At each end of a slide's travel an M8 × 1 inductive switch, 40 mm long, watches the side face of a passing steel saddle. This part holds the switch square to that face, with its tip 1.5 mm away. The switch's axis lies 38 mm above the bed. It must be adjustable by 5 mm either way along the travel, and is held by two nuts 13 mm across flats. The bed offers two M5 threads, 6 mm inboard of the saddle's face and 1 and 17 mm along the travel from the switch's middle position. The saddle passes over them with its underside 26 mm above the bed. The only loads are the switch's 20 g and a knock from a hand. It works in coolant mist; 24 are needed a year.

An angle folded once from 4 mm S235 does this: a foot on the bed and an upright for the switch. At 24 a year, laser cutting makes the outline and every opening without a tool, and zinc plating keeps the mist off.

The foot points inward, under the saddle, because the threads are there. With 4 mm of sheet and a 5 mm screw head it stands 9 mm high, below the saddle's 26. The upright's outer face is 15 mm out from the saddle's face, so the inner nut still has 7 mm of air.

The adjustment is a slot of 18.4 × 8.4 mm: 8.4 for the M8 thread and 10 for the travel. It lies 9 mm off the bracket's middle, which brings it over the given switch position. A width of 48 mm keeps the nut fully on metal at both ends of the slot.

The part in CadQuery (millimetres):

```python
"""Switch bracket."""

import cadquery as cq

SIDES = (-1, 1)
CLEARANCE = {3: 3.4, 4: 4.5, 5: 5.5, 6: 6.6, 8: 9, 10: 11, 12: 13.5}
BED_T = 20
LIMIT_Z = 58
LIMIT_SHIFT = 9
LIMIT_SETTING = 5
ANGLE_T, ANGLE_R, ANGLE_W, ANGLE_FOOT, ANGLE_H, ANGLE_BOLTS = 4, 4, 48, 30, 48, (16, 21)

ANGLE_HOLES = [(s * ANGLE_BOLTS[0] / 2, ANGLE_BOLTS[1]) for s in SIDES]
ANGLE_SLOT, ANGLE_SLOT_AT = (8.4 + 2 * LIMIT_SETTING, 8.4), (LIMIT_SHIFT, LIMIT_Z - BED_T)

angle = (
    cq.Workplane("YZ")
    .polyline([(0, 0), (ANGLE_FOOT, 0), (ANGLE_FOOT, ANGLE_T), (ANGLE_T, ANGLE_T), (ANGLE_T, ANGLE_H), (0, ANGLE_H)])
    .close()
    .extrude(ANGLE_W / 2, both=True)
)
angle = angle.edges("|X").edges(cq.selectors.NearestToPointSelector((0, ANGLE_T, ANGLE_T))).fillet(ANGLE_R)
angle = angle.edges("|X").edges(cq.selectors.NearestToPointSelector((0, 0, 0))).fillet(ANGLE_R + ANGLE_T)

slot = cq.Workplane("XZ").center(*ANGLE_SLOT_AT).slot2D(*ANGLE_SLOT).extrude(-ANGLE_T)
holes = cq.Workplane("XY").pushPoints(ANGLE_HOLES).circle(CLEARANCE[5] / 2).extrude(ANGLE_T)

result = angle.cut(slot).cut(holes)
```
